Design a steering fin for a survey vehicle. Four are fitted and all turn 20° each way; that makes 160 a year. At 2.6 m/s and 15° each should give at least 15 N of side force.

Radii are from the hull's axis; fore and aft distances are from the fin shaft.

- Hull surface: radius 45.3 mm at 64 aft, 63.0 at the shaft, 70.7 at 35 forward.
- Shaft: a 15.9 mm collar, in an 18 mm hole in the hull, ends at radius 63.6. Beyond it the shaft tapers from 9.6 mm diameter to 6 at radius 106.
- A plate 3.04 mm thick, fixed to the shaft, reaches 28 mm aft between radii 67 and 97. It turns the fin with up to 1.7 N m. Small welds run along its root.
- A 3 mm cross hole in the shaft at radius 101, square to the plate, can take a pin.

Keep the tip within radius 160. The fin lives in sea water and gets knocked, so it must be easy to replace.

The tapered socket and blind slot inside would need a cored mould. Printed PA12 makes them directly, so 160 a year need no tooling.

The tip stands at radius 145 mm. The chord is 99 mm near the root and shrinks along a leading edge swept 25°. That gives about 0.0071 m². Mirrored in the hull, so short a fin has an aspect ratio of 1.8 and a lift coefficient of about 0.63 at 15°, so it gives 0.0071 x 3,465 x 0.63 = 15.5 N. That is hardly more than the 15 N needed, with the lift coefficient still to be tested. If it falls short, a tip at radius 150 adds about 10 %. The shaft lies close to a quarter of the mean chord, which keeps the turning torque low.

The foil is 12.5 % thick, so the root is 12.4 mm over a 9.6 mm shaft. A 12.6 mm boss carries the socket down through the root gap to the collar, where the wall is 1.35 mm; it makes the foil hardly any thicker. The root edge follows the hull with a 1.5 mm gap.

Socket and slot have 0.15 mm of play on each side, and the slot widens near the shaft for the welds. The plate carries the torque; the pin only stops the fin from sliding off. Its hole is drilled in a jig after printing.

The model, in CadQuery:

```python
"""Fin. Z runs out along its shaft from the hull's axis."""

import math
import cadquery as cq

HULL_R = 95.25
PRINT_PLAY = 0.15  # each side of a seat in a sintered piece
TAIL_START, TAIL_LENGTH, TAIL_ANGLE = 484, 490, 25
FIN_X, FIN_TIP_R, FIN_TRAIL, FIN_GAP = 175, 145, -64, 1.5
FIN_LEAD, FIN_SWEEP, FIN_CORNER, FIN_THICK = (35, 72), 25, 14, 0.125
FIN_PIN_R = 101
FIN_PIN_D = 3
FIN_STOCK_D = (9.6, 6)
FIN_SHAFT_R = (26.5, 106)
COLLAR_D = 15.875
COLLAR_R = (61.6, 63.6)
TANG_T, TANG_REACH, TANG_R = 3.04, 28, (67, 97)  # the plate that turns the fin


def sin(a):
    return math.sin(math.radians(a))


def cos(a):
    return math.cos(math.radians(a))


def tan(a):
    return math.tan(math.radians(a))


def tail_r(x):
    """The tail's cubic (Myring) curve."""
    s, c, slope = TAIL_START - x, TAIL_LENGTH, tan(TAIL_ANGLE)
    return HULL_R - (3 * HULL_R / c**2 - slope / c) * s**2 + (2 * HULL_R / c**3 - slope / c**2) * s**3


def post(d, z0, z1):
    return cq.Workplane("XY", origin=(0, 0, z0)).circle(d / 2).extrude(z1 - z0)


def block(x, width, z):
    return cq.Workplane("XY", origin=(x[0], 0, z[0])).box(x[1] - x[0], width, z[1] - z[0], centered=(False, True, False))


def foil(chord, thick, trail=0.9):
    """A symmetric foil with its nose at the origin and its tail along +X."""
    stations = [(1 - cos(k * 9)) for k in range(11)]
    half = [5 * (thick - 0.3 * trail) * (0.2969 * s**0.5 - 0.126 * s - 0.3516 * s**2 + 0.2843 * s**3 - 0.1036 * s**4) + trail / 2 * s for s in stations]
    side = [cq.Vector(s * chord, h, 0) for s, h in zip(stations, half)]
    points = [*side[::-1], *(cq.Vector(p.x, -p.y, 0) for p in side[1:])]
    return cq.Wire.assembleEdges([
        cq.Edge.makeSpline(points, parameters=list(range(len(points)))),
        cq.Edge.makeLine(points[-1], points[0]),
    ])


def stock_r(z):
    """The tapered end of a fin shaft."""
    return (FIN_STOCK_D[0] + (FIN_STOCK_D[1] - FIN_STOCK_D[0]) * (z - COLLAR_R[1]) / (FIN_SHAFT_R[1] - COLLAR_R[1])) / 2


def nose(z):
    straight = FIN_LEAD[0] - (z - FIN_LEAD[1]) * tan(FIN_SWEEP)
    centre_z = FIN_TIP_R + 1 - FIN_CORNER
    centre_x = FIN_LEAD[0] - (centre_z - FIN_LEAD[1]) * tan(FIN_SWEEP) - FIN_CORNER / cos(FIN_SWEEP)
    return straight if z <= corner_z else centre_x + math.sqrt(FIN_CORNER**2 - (z - centre_z) ** 2)


def rib(z):
    chord = nose(z) - FIN_TRAIL
    return foil(chord, FIN_THICK * chord, 1.0).moved(cq.Location(cq.Vector(nose(z), 0, z), cq.Vector(0, 0, 1), 180))


corner_z = FIN_TIP_R + 1 - FIN_CORNER * (1 - sin(FIN_SWEEP))
stations = (FIN_X + FIN_TRAIL - 5, FIN_X, FIN_X + 60)
hull = [(x - FIN_X, tail_r(x) + FIN_GAP) for x in stations]

blade = cq.Solid.makeLoft([rib(40), rib(corner_z)])
tip = cq.Solid.makeLoft([rib(corner_z + (FIN_TIP_R - corner_z) * f) for f in (0, 0.35, 0.65, 0.87, 1)])
hull_body = (
    cq.Workplane("XY")
    .moveTo(*hull[0])
    .threePointArc(hull[1], hull[2])
    .lineTo(hull[2][0], 0)
    .lineTo(hull[0][0], 0)
    .close()
    .revolve(360, (0, 0, 0), (1, 0, 0))
)
shaft = (
    cq.Workplane("XZ")
    .polyline([(0, 60), *[(stock_r(z) + PRINT_PLAY, z) for z in (60, FIN_SHAFT_R[1] + 1)], (0, FIN_SHAFT_R[1] + 1)])
    .close()
    .revolve(360, (0, 0, 0), (0, 1, 0))
)
pin = cq.Workplane("XZ", origin=(0, 0, FIN_PIN_R)).circle(FIN_PIN_D / 2).extrude(10, both=True)

result = (
    cq.Workplane(obj=blade)
    .union(cq.Workplane(obj=tip))
    .cut(hull_body)
    .union(post(FIN_STOCK_D[0] + 3, COLLAR_R[1], COLLAR_R[1] + 6))
    .cut(post(COLLAR_D + 1.5, 50, COLLAR_R[1]))
    .cut(shaft)
    .cut(block((-TANG_REACH - 0.5, 0), TANG_T + 2 * PRINT_PLAY, (50, TANG_R[1] + 0.5)))
    .cut(block((-7, 0), TANG_T + 3, (50, TANG_R[1] + 1)))  # room for the welds
    .cut(pin)
)
```
